The drying chamber of our moisture balance is a plastic tub that needs a wipeable lining. It must lift out without tools and go back one way only.

Datum: x = y = 0 on the tub's central collar, y rearward; z = 0 on the rim round the tub.

- Tub: x ±81.5, y ±77.5 at the rim, walls leaning in 1°, floor at z −30.
- Two ribs on the front wall, x ±40, reach back to y −74.7 and up to z −11.
- Collar: 16.1 across at z −26.
- A loose cup, 118 across, stands on the lining at z −26.
- A pan carrier's strap leaves over the front, underside at z −8.
- On the rim, keep inside x ±95 and y 93. The shut lid leaves 1.4 mm above it.

Air reaches 165 °C. Up to 20 ml may be spilt; the tub catches what gets past. Cleaning is with 70% ethanol. Quantity: 3,000 a year.

Hot air, food spills and ethanol call for stainless 304. At 0.6 mm it can be laser cut and folded from one blank, with no press tool. It is then polished, which also takes the sharpness off edges a hand meets, and passivated.

The tray hangs by three flanges, left, right and rear, which lap the rim by 7.3 mm. They fill 0.6 of the 1.4 mm under the lid. The floor's top is at z −26 for the cup, and its underside stays 3.4 mm above the tub's floor.

The front wall has no flange and stops at z −10, so the strap passes 2 mm above it. That wall stands further in than the rear one, clear of the ribs by 0.4 mm. Turned round, the rear wall would land on the ribs, so the tray fits one way only.

Spread over 160 × 150 mm, 20 ml lies 0.8 mm deep. The folded corners and the 17 mm collar hole are not sealed; what runs through them drops into the tub.

The model, in OpenSCAD:

```openscad
// Liner. The brief's datum, on the collar's axis at the rim, lies here at x = 0, y = 100, z = 138.

$fn = 96;

PAN_Y = 100;

SURROUND_TOP = 138;
TUB_HALF = 81.5;
TUB_FRONT = 22.5;
TUB_REAR = 177.5;
TUB_Z = 108;
NOTCH_Z = 130;
COLLAR_D = 16;
COLLAR_TOP = 121;
KEY_DEPTH = 2.3;
SHEET_T = 0.6;
LINER_Z = 112;
LINER_FLANGE = 8.5;

t = SHEET_T;
x = TUB_HALF - 1.2;
y0 = TUB_FRONT + KEY_DEPTH + 1.2;
y1 = TUB_REAR - 1.2;
low = LINER_Z - t / 2;
top = SURROUND_TOP + t / 2;
relief = 1.4;

function unit(v) = v / norm(v);
function left(v) = [-v.y, v.x];

// Points along line, moved to its left by side_step, with bends of radius r on the line itself.
function bent(line, r, side_step) =
    let (last = len(line) - 1, steps = ceil($fn / 4))
    [
        line[0] + side_step * left(unit(line[1] - line[0])),
        for (i = [1 : last - 1])
            let (
                before = unit(line[i] - line[i - 1]),
                after = unit(line[i + 1] - line[i]),
                turn = acos(before * after),
                side = sign(cross(before, after)),
                inward = side * left(before),
                setback = r * tan(turn / 2),
                centre = line[i] - before * setback + inward * r
            )
            for (k = [0 : steps])
                let (a = turn * k / steps)
                centre + (r - side * side_step) * (sin(a) * before - cos(a) * inward),
        line[last] + side_step * left(unit(line[last] - line[last - 1]))
    ];

// Sheet whose middle runs through the corners of line, bent to the inner radius r.
module folded(line, width, t, r) {
    one = bent(line, r + t / 2, t / 2);
    other = bent(line, r + t / 2, -t / 2);
    linear_extrude(height = width, center = true)
        polygon(concat(one, [for (i = [len(other) - 1 : -1 : 0]) other[i]]));
}

difference() {
    union() {
        translate([0, (y0 + y1) / 2, 0])
            rotate([90, 0, 0])
                folded([[-x - LINER_FLANGE, top], [-x, top], [-x, low],
                        [x, low], [x, top], [x + LINER_FLANGE, top]],
                       y1 - y0 - 2 * relief, t, t);
        rotate([90, 0, 90])
            folded([[y0, NOTCH_Z - 2], [y0, low], [y1, low],
                    [y1, top], [y1 + LINER_FLANGE, top]],
                   2 * (x - relief), t, t);
    }
    translate([0, PAN_Y, TUB_Z])
        cylinder(d = COLLAR_D + 1, h = COLLAR_TOP - TUB_Z);
}
```
